Six of these hold a drone's arm tubes between its two frame plates. Origin on the tube's axis at the block's outer face; x outward, z up.

- The plates lie at z = ±16. Each has M3 clearance holes at x = -4 and -44, y = ±15.
- The tube is 25 mm outside and 23 inside, and ends at x = -43. A vertical 3.05 mm hole through it at x = -8.5 takes a headed pin, 3 x 30 mm with a 5 x 1 mm head, from below.
- The upper plate has a 5 mm key hole at x = -24, y = 15.5.
- Body walls seat at y = ±20, with M3 screws at x = -5.5, z = ±6.
- Three 2.8 mm leads run from the tube into the body.
- Electronics begin at x = -54.
- Worst load: 105 N upward, 193.5 mm out from the face, with 1.3 N m of twist.
- The tube must be removable. 600 a year.

Six hundred a year justify a mould, and PA6-GF30 is stiff enough to clamp a tube. The block is 48.5 x 40 x 32 mm. Its seat holds 43 mm of tube, and a shoulder with a way of about 23 mm behind it stops the tube but lets the leads through.

About the middle of the seat the load makes 105 x 0.215 = 22.6 N m. The peak pressure is 6 x 22,600 / (25 x 43²), about 3 MPa, which the nylon carries easily.

A slit of about 1 mm on one side only lets a pinch screw under the key hole close the bore. The pin's hole, sunk 1.2 mm for the head, takes the twist. Holes for threaded inserts face both plates and both walls.

For the mould, the inner end and the pockets have 1 degree of draft, and coring leaves walls of about 2.5 mm round the bore. The outer face and the two sides have no draft, so the slides that form the bore and the side holes must form these faces too. The seat is milled to 25.1 mm afterwards, so that it grips along its whole length.

CAD program (CadQuery, mm):

```python
"""Root block. A slit clamp between the plates. The origin is on the tube's axis, in the outer face."""

import math
import cadquery as cq

SIDES = (1, -1)
BODY_GAP = 32
M3_CLEAR = 3.4
INSERT_D, INSERT_L, INSERT_HOLE_DEPTH = 4, 4, 6.5
WASHER_RECESS_D = 7.4
LEAD_IN = 0.5
MOULD_WALL, DRAFT = 2.5, 1  # the block is moulded, with draft and cored walls
SLOPE = math.tan(math.radians(DRAFT))
TUBE_START = 84.5
TUBE_SEAT, TUBE_END_PLAY, SLIT = 25.1, 0.5, 1
BLOCK_FACE, BLOCK_L, BLOCK_W = 127.5, 48.5, 40
BLOCK_SCREW_R, BLOCK_SCREW_T = (83.5, 123.5), 15
WIRE_WAY_D, BLOCK_LAND, BLOCK_BOSS, BLOCK_CORE_D = 23, 5.5, 9, 3.2
BLOCK_SEAT_L = BLOCK_FACE - TUBE_START + TUBE_END_PLAY
PINCH_R, PINCH_T, PINCH_SEAT, PINCH_BOSS, PINCH_NOTCH = 103.5, 15.5, 8.5, 11.5, 6
PIN_R = 119
PIN_HEAD = (5, 1)
PIN_HOLE = 3.05
PIN_SINK = 1.2
WALL_SCREW_R = 122
WALL_SCREW_DZ = 6
LUG_OUT = 21


def both_sides(half):
    """A closed outline from its half at y > 0."""
    return half + [(x, -y) for x, y in reversed(half)]


def half_section(points):
    """A (radius, height) outline, ready to revolve about z."""
    return cq.Workplane("XZ").polyline(points).close()


def tube_seat(depth):
    """A tube's bore with its lead-in, from the origin toward -x."""
    mouth, r = TUBE_SEAT / 2 + LEAD_IN, TUBE_SEAT / 2
    return (
        cq.Workplane("XY")
        .polyline([(0, 0), (0, mouth), (r - mouth, r), (-depth, r), (-depth, 0)])
        .close()
        .revolve(360, (0, 0, 0), (1, 0, 0))
    )


def clamp_slit(start, length):
    """The gap that a pinch screw closes, on the +y side of a tube along x."""
    half = [(8, SLIT / 2 - 0.05), (LUG_OUT + 1, SLIT / 2 - 0.05 + (LUG_OUT - 7) * SLOPE / 2)]
    return cq.Workplane("YZ", origin=(start, 0, 0)).polyline(both_sides(half)).close().extrude(length)


def wire_way(depth):
    """The phase leads' way through the shoulder at the end of a tube's seat, that far along -x."""
    r = WIRE_WAY_D / 2
    return (
        cq.Workplane("XY")
        .polyline([(-depth, 0), (-depth, r), (-depth - 8, r - 8 * SLOPE), (-depth - 8, 0)])
        .close()
        .revolve(360, (0, 0, 0), (1, 0, 0))
    )


def pinch_hole(seat, below):
    """A pinch screw's hole and the recess for its washer, drafted both ways from the slit."""
    r, head = M3_CLEAR / 2, WASHER_RECESS_D / 2
    return half_section([
        (0, -below), (r + below * SLOPE / 2, -below), (r, 0), (r + seat * SLOPE / 2, seat), (head, seat),
        (head + 8 * SLOPE, seat + 8), (0, seat + 8),
    ]).revolve(360, (0, 0, 0), (0, 1, 0))


def block_side_holes(s):
    """Holes for a wall's inserts."""
    # Where the slit doesn't, a third hole cores the boss between them
    return (
        cq.Workplane("XZ", origin=(0, s * BLOCK_W / 2, 0))
        .pushPoints([(WALL_SCREW_R - BLOCK_FACE, z * WALL_SCREW_DZ) for z in (SIDES if s > 0 else (1, 0, -1))])
        .circle(INSERT_D / 2)
        .extrude(s * (INSERT_HOLE_DEPTH - 1))
    )


def block_coring():
    """The pockets that leave a root block even walls round its bore and bosses."""
    top, side = BODY_GAP / 2, BLOCK_W / 2
    coring = cq.Workplane("XY")
    for s, web in ((1, SLIT / 2 + MOULD_WALL), (-1, MOULD_WALL / 2 + 0.5)):
        pocket = (
            cq.Sketch()
            .push([(-BLOCK_L / 2, s * (side - MOULD_WALL + BLOCK_LAND) / 2)])
            .rect(BLOCK_L - 2 * MOULD_WALL, side - MOULD_WALL - BLOCK_LAND)
            .reset()
            .push([(-0.5, s * side), (-BLOCK_L, s * side)])
            .rect(2 * BLOCK_BOSS, 2 * BLOCK_BOSS, mode="s")
            .reset()
        )
        if s > 0:
            pocket = (
                pocket.push([(PINCH_R - BLOCK_FACE, side)])
                .rect(PINCH_BOSS, BLOCK_BOSS + PINCH_BOSS, mode="s")
                .reset()
            )
        pocket = pocket.vertices().fillet(1).reset()
        coring = coring.union(
            cq.Workplane("XY", origin=(0, 0, -top)).placeSketch(pocket).extrude(top - web, taper=DRAFT)
        )
    coring = coring.cut(cq.Workplane("YZ").circle(TUBE_SEAT / 2 + MOULD_WALL).extrude(-BLOCK_L))
    return coring.mirror("XY", union=True)


top, pinch = BODY_GAP / 2, (PINCH_R - BLOCK_FACE, PINCH_T)
block = (
    cq.Workplane("XZ")
    .polyline([(0, -top), (0, top), (top * SLOPE - BLOCK_L, top), (-BLOCK_L, 0), (top * SLOPE - BLOCK_L, -top)])
    .close()
    .extrude(BLOCK_W / 2, both=True)
)
for cutter in (tube_seat(BLOCK_SEAT_L), wire_way(BLOCK_SEAT_L), clamp_slit(-BLOCK_L, BLOCK_L), block_coring(), *map(block_side_holes, SIDES)):
    block = block.cut(cutter)

screw_holes = (
    cq.Workplane("XY", origin=(0, 0, top))
    .pushPoints([(r - BLOCK_FACE, s * BLOCK_SCREW_T) for r in BLOCK_SCREW_R for s in SIDES])
    .circle(INSERT_D / 2)
    .extrude(-INSERT_HOLE_DEPTH)
)
core = half_section([
    (0, MOULD_WALL), (BLOCK_CORE_D / 2 - top * SLOPE, MOULD_WALL), (BLOCK_CORE_D / 2, top), (0, top),
]).revolve(360, (0, 0, 0), (0, 1, 0))
for s in SIDES:
    screw_holes = screw_holes.union(core.translate((BLOCK_SCREW_R[0] - BLOCK_FACE, s * BLOCK_SCREW_T, 0)))
block = block.cut(screw_holes).cut(screw_holes.mirror("XY"))

block = block.cut(pinch_hole(PINCH_SEAT, top).translate((*pinch, 0)))
# the recess opens to the side, where it would leave only a skin
notch_l, notch_h = BLOCK_W - 2 * PINCH_T, top - PINCH_SEAT
block = block.cut(
    cq.Workplane("XY", origin=(pinch[0], BLOCK_W / 2, PINCH_SEAT))
    .rect(PINCH_NOTCH, notch_l)
    .workplane(offset=notch_h)
    .rect(PINCH_NOTCH + 2 * notch_h * SLOPE, notch_l + 2 * notch_h * SLOPE)
    .loft(ruled=True)
)
block = block.cut(cq.Workplane("XY", origin=(*pinch, -top)).circle(INSERT_D / 2).extrude(INSERT_L))

pin = cq.Workplane("XY", origin=(PIN_R - BLOCK_FACE, 0, -top))
block = block.cut(pin.circle(PIN_HOLE / 2).extrude(BODY_GAP))
block = block.cut(
    cq.Workplane("XY", origin=(PIN_R - BLOCK_FACE, 0, -top)).circle(PIN_HEAD[0] / 2 + 0.25).extrude(PIN_SINK)
)

result = block
```
